A small connection box stands on the floor by the press, and it needs a cover. The base has a floor 292 x 193 mm and two end walls at the full 292 mm. Their inward lips lie 139.5 mm up and have one M4 thread each, 132 mm left and right of the middle and 30 mm to the rear. Front and rear are open, except for an upright plate at the rear: 124 mm wide, 126 mm high, outer face 100.4 mm behind the middle. It carries the air unit and stays in place.

Inside is a terminal strip. Fitters open the box often, and it gets kicked. We need 400 a year.

The base already has its ends, so the cover only needs a top, a front and a rear: one U with two bends. It lifts straight off after two screws, without touching the air unit.

I use 1.52 mm DC01, laser-cut, bent and powder-coated. The U is 200 mm deep outside, which leaves 2 mm between each side and the base's floor. The sides stop 1 mm above the underside of the floor, so the cover rests on the lips and not on its edges.

The upright lies in the same plane as the cover's rear, so the rear has a notch 126 mm wide and 127 mm high, 1 mm clear all round. A 14 mm band stays above it and joins the two rear corners.

CAD program (CadQuery, mm):

```python
"""Box cover."""

import cadquery as cq

SHEET = 1.52
BEND_R = {SHEET: 2}
CLEAR = {4: 4.5}
BOX_L, BOX_D, BOX_H = 292, 200, 141
BOX_UPRIGHT = (124, 126)


def make_box_cover():
    t, edge = SHEET, SHEET + BEND_R[SHEET]
    hollow = (
        cq.Workplane("XY", origin=(0, 0, 1))
        .box(BOX_L, BOX_D - 2 * t, BOX_H - t - 1, centered=(True, True, False))
        .edges("|X and >Z")
        .fillet(BEND_R[t])
    )
    upright = cq.Workplane("XY", origin=(0, BOX_D / 2 - t / 2, 0)).box(
        BOX_UPRIGHT[0] + 2, t, BOX_UPRIGHT[1] + 1, centered=(True, True, False)
    )
    return (
        cq.Workplane("XY", origin=(0, 0, 1))
        .box(BOX_L, BOX_D, BOX_H - 1, centered=(True, True, False))
        .edges("|X and >Z")
        .fillet(edge)
        .cut(hollow)
        .cut(upright)
        .faces(">Z")
        .workplane(origin=(0, 0, BOX_H))
        .pushPoints([(side * (BOX_L / 2 - 14), 30) for side in (-1, 1)])
        .hole(CLEAR[4], t)
    )


result = make_box_cover()
```
